A drone's video computer, 72 x 46 mm and giving off 10 W, must come out through a 78 x 52 mm opening in the flat belly, and this part closes that opening, carries the computer and sheds its heat into the air below. From the opening's centre, the computer has M2.5 threads at ±31 mm across and ±18 mm lengthwise, and the frame above the belly has M3 threads at ±62 and ±26 mm; spacers hold a 1 mm gap for a foam seal that reaches 45 mm across and 32 mm lengthwise. There is room for 150 x 90 mm, rain and spray come from below, and 120 are needed a year.

The part has to be a lid, a bracket and a radiator at once, so I make it a flat plate with the computer screwed straight to its inner face. Aluminium 6061-T6, 1.5 mm thick, spreads the heat and is laser-cut in one step, with no bends.

At 136 x 66 mm it covers the seal and leaves 6 mm beyond the frame screws' centres across, and 7 mm lengthwise. The eight holes are plain clearance holes, 3.4 mm for the frame and 2.9 mm for the computer. The computer's four lie inside the seal, so their screws get sealant under the heads to keep spray out. The corners have a 6 mm radius.

The outer face is 0.009 m². In fast flight, at about 50 W/m²K, 10 W warms it by some 22 K. In still air, at 10 W/m²K, the sum gives 110 K, and that only because the plate is painted, here in black: more than half of this heat leaves as radiation, which paint of any colour gives well and bare aluminium hardly at all. In air of 20 °C the face would reach 130 °C and burn a hand, so the computer mustn't run for long on the ground: I ask its designer to have it switch itself off there once a sensor on its underside, against the plate, reads 60 °C. A hover in calm air lies between the two and has to be tested. The plate may land from it hotter than 60 °C, and no switch cools it at once, so the outer face carries a yellow hot-surface label. Fins would help. Cut from the plate itself they would need a thicker, machined part, but an extruded heat sink can be bonded to the outer face if the test asks for it.

The model, in CadQuery:

```python
"""Belly hatch."""

import cadquery as cq

BELLY_T = 1.5
SCREW_ROW = 62


def both(points):
    """Each point, and its mirror image on the right side."""
    return [(side * x, *rest) for x, *rest in points for side in (1, -1)]


HATCH_AT = (0, -68)
HATCH_SIZE = (136, 66)
HATCH_SCREWS = both([(SCREW_ROW, HATCH_AT[1] - 26), (SCREW_ROW, HATCH_AT[1] + 26)])
COMPUTER_SCREWS = both([(31, HATCH_AT[1] - 18), (31, HATCH_AT[1] + 18)])
CLEAR = {2: 2.4, 2.5: 2.9, 3: 3.4, 4: 4.5, 6: 6.5}


def plate_holes(plate, clear):
    for size, points in clear.items():
        cutter = cq.Workplane("XY").pushPoints(points).circle(CLEAR[size] / 2).extrude(BELLY_T)
        plate = plate.cut(cutter)
    return plate


def make_belly_hatch():
    """The black panel: it carries the video computer and sheds its heat.
    x runs across and y lengthwise, with the opening's centre at (0, -68); z points up, from the outer face at z = 0."""
    hatch = (
        cq.Workplane("XY")
        .center(*HATCH_AT)
        .rect(*HATCH_SIZE)
        .extrude(BELLY_T)
        .edges("|Z")
        .fillet(6)
    )
    return plate_holes(hatch, {3: HATCH_SCREWS, 2.5: COMPUTER_SCREWS})


result = make_belly_hatch()
```
